- Covers the cable room on top of a robot's shoulder and carries its connectors. 1,000 a year.
- Datum: shoulder axis, on the support plate. The plate runs from x = -184 to 67 mm, 144 mm wide behind and 124 mm in front.
- Four posts, 55 mm high, with M4 threads at (-142, ±52) and (-36, ±46).
- Conduit fitting on top at x = -91: flange 86 mm, four M4 screws on 70 mm; the moving conduit pulls on it.
- A cable clamp hangs below it on two M4 screws at (-58, ±9).
- Rear: two M12 and three M10 air unions, an M12 fieldbus socket, a 25-pole D-sub.
- Front: display (23 x 17 mm cut-out) and M12 button. Top: 12 mm lamp at x = 41, four M4 threads for user equipment.
- Needs an earth point. Dry hall.

So many threaded fittings and a tugging conduit call for metal. An open box with draft suits a gravity die in A356, and the aluminium carries the earth.

It follows the plate's outline, 251 x 144 mm, and is 59 mm high with 4 mm walls, so its roof rests on the posts. The sides lean 2° to leave the die. The M10 and M12 fittings have a pitch of 1 mm, which gives four turns in the wall without bosses.

The roof is doubled to 8 mm under the conduit, over a disc 82 mm across. There it takes the fitting's and the clamp's threads and an M4 earth thread, round a 50 mm hole for the lines. The fitting's flange covers the clamp's through threads. Four small bosses thicken the roof for the equipment threads, which stay blind.

Holes, threads and cut-outs are machined; the rest stays as cast under the paint. Only the earth terminal's seat, 10 mm across round its thread on the underside of the roof, is masked and left bare, since paint there would break the earth.

The part in CadQuery (millimetres):

```python
"""Harness lid."""

import math
import cadquery as cq

DIE_DRAFT = 2
LEAD_IN = 0.5  # chamfer of seats and spigots
PITCH = {4: 0.7}
CLEAR = {4: 4.5}
DRILL_POINT = 140
HOUSING_BACK, HOUSING_FRONT, HOUSING_HALF, HOUSING_FRONT_HALF, HOUSING_BACK_R, HOUSING_FRONT_R = -184, 67, 72, 62, 20, 42
LID_HEIGHT = 59
LID_WALL = 4
LID_EDGE = 6
LID_POSTS = ((-142, 52), (-36, 46))
LID_EQUIPMENT = ((-18, 25), (18, 25))  # equipment pad
LID_EARTH_Y = 34
LID_AIR = {6: ((42, 38), (24, 38)), 4: ((36, 17), (19, 17), (2, 17))}  # y, height
LID_SOCKET, LID_BUS = (-19, 38), (-30, 17)
LAMP_X, DISPLAY_Z, BUTTON_Z = 41, 19, 41
CONDUIT_X = -91
CONDUIT_HOLE = 50
FITTING_CIRCLE = 70
JAW_FEET = ((33, 9),)
DSUB_B = {"screws": 47, "cut": (42.5, 11.4)}
DISPLAY = {"screws": 31, "cut": (23, 17)}
CUT_CORNER = 2.5
AIR_THREAD = {6: 12, 4: 10}
BUS_THREAD = 12
LAMP_THREAD = 12
BUTTON_THREAD = 12


def tan(degrees):
    return math.tan(math.radians(degrees))


def both_sides(half):
    """Points on the +y side, then their mirror images on the way back."""
    return [*half, *[(x, -y) for x, y in reversed(half)]]


def boss(diameter, tip, root, draft, at):
    """A cone that widens from its tip to its root."""
    height = root - tip
    return cq.Workplane(obj=cq.Solid.makeCone(diameter / 2, diameter / 2 + height * tan(draft), height, cq.Vector(*at, tip)))


def drilled(plane, points, diameter, depth):
    """What a set of plain through holes takes away."""
    return cq.Workplane(plane).pushPoints(points).circle(diameter / 2).extrude(-depth)


def socket_cuts(body, plane, at, socket):
    """Cuts the window of a socket and its two screw threads."""
    window = cq.Sketch().rect(*socket["cut"]).vertices().fillet(CUT_CORNER)
    threads = [(at[0] + way * socket["screws"] / 2, at[1]) for way in (1, -1)]
    return (
        body
        .cut(cq.Workplane(plane).center(*at).placeSketch(window).extrude(-(LID_WALL + 0.5)))
        .cut(drilled(plane, threads, 3, LID_WALL))
    )


LID_TOP = cq.Plane((0, 0, LID_HEIGHT), (1, 0, 0), (0, 0, 1))
LID_CONDUIT = cq.Plane((CONDUIT_X, 0, LID_HEIGHT), (1, 0, 0), (0, 0, 1))
LID_BACK = cq.Plane((HOUSING_BACK, 0, 0), (0, -1, 0), (-1, 0, tan(DIE_DRAFT)))
LID_FRONT = cq.Plane((HOUSING_FRONT, 0, 0), (0, 1, 0), (1, 0, tan(DIE_DRAFT)))
LID_PAD = 2 * LID_WALL  # the top is thicker under the conduit


def housing_plan(inset):
    """A plan between two ends, moved in evenly."""
    lean = (HOUSING_FRONT_HALF - HOUSING_HALF) / (HOUSING_FRONT - HOUSING_BACK)
    side = inset * math.hypot(1, lean)
    corners = both_sides([
        (HOUSING_FRONT - inset, HOUSING_FRONT_HALF - inset * lean - side),
        (HOUSING_BACK + inset, HOUSING_HALF + inset * lean - side),
    ])
    return (
        cq.Sketch()
        .face(cq.Wire.makePolygon([cq.Vector(x, y, 0) for x, y in corners], close=True))
        .vertices(">X").fillet(HOUSING_FRONT_R - inset)
        .reset()
        .vertices("<X").fillet(HOUSING_BACK_R - inset)
        .reset()
    )


def lid_form(inset=0):
    return (
        cq.Workplane("XY")
        .placeSketch(housing_plan(inset))
        .extrude(LID_HEIGHT - inset, taper=DIE_DRAFT)
        .faces(">Z").edges()
        .fillet(LID_EDGE - inset * 0.75)
    )


# casting
lid = lid_form().cut(lid_form(LID_WALL))
lid = lid.union(boss(FITTING_CIRCLE + 12, LID_HEIGHT - LID_PAD, LID_HEIGHT - 2, 30, (CONDUIT_X, 0)))
for place in both_sides(LID_EQUIPMENT):
    lid = lid.union(boss(10, LID_HEIGHT - 10, LID_HEIGHT - 2, 10, place))

# conduit hole
r = CONDUIT_HOLE / 2
lid = lid.cut(
    cq.Workplane("XZ", origin=(CONDUIT_X, 0, LID_HEIGHT))
    .polyline([(0, 0), (r + LEAD_IN, 0), (r, -LEAD_IN), (r, -LID_PAD), (0, -LID_PAD)])
    .close()
    .revolve(360, (0, 0, 0), (0, 1, 0))
)

# fitting threads
lid = lid.cut(cq.Workplane(LID_CONDUIT).polarArray(FITTING_CIRCLE / 2, 45, 360, 4).circle(4 / 2).extrude(-LID_PAD))

# clamp threads: the fitting's flange covers them, and the earth thread
lid = lid.cut(drilled(LID_CONDUIT, [*both_sides(JAW_FEET), (0, LID_EARTH_Y)], 4, LID_PAD))

# screw holes
lid = lid.cut(drilled(LID_TOP, both_sides(LID_POSTS), CLEAR[4], LID_WALL))

# equipment threads
r, depth = 4 / 2, 6
core, end = r - PITCH[4] / 2, -depth - 2 * PITCH[4]
equipment_thread = (
    cq.Workplane("XZ", origin=(0, 0, LID_HEIGHT))
    .polyline([(0, 0), (r, 0), (r, -depth), (core, -depth), (core, end), (0, end - core / tan(DRILL_POINT / 2))])
    .close()
    .revolve(360, (0, 0, 0), (0, 1, 0))
)
for x, y in both_sides(LID_EQUIPMENT):
    lid = lid.cut(equipment_thread.translate((x, y, 0)))

# lamp hole
lid = lid.cut(drilled(LID_TOP, [(LAMP_X, 0)], LAMP_THREAD + 0.2, LID_WALL))

# air threads
for tube, at in LID_AIR.items():
    lid = lid.cut(drilled(LID_BACK, [(-y, z) for y, z in at], AIR_THREAD[tube], LID_WALL))

# fieldbus thread
lid = lid.cut(drilled(LID_BACK, [(-LID_BUS[0], LID_BUS[1])], BUS_THREAD, LID_WALL))

# user socket and display
lid = socket_cuts(lid, LID_BACK, (-LID_SOCKET[0], LID_SOCKET[1]), DSUB_B)
lid = socket_cuts(lid, LID_FRONT, (0, DISPLAY_Z), DISPLAY)

# button thread
lid = lid.cut(drilled(LID_FRONT, [(0, BUTTON_Z)], BUTTON_THREAD, LID_WALL))

result = lid
```
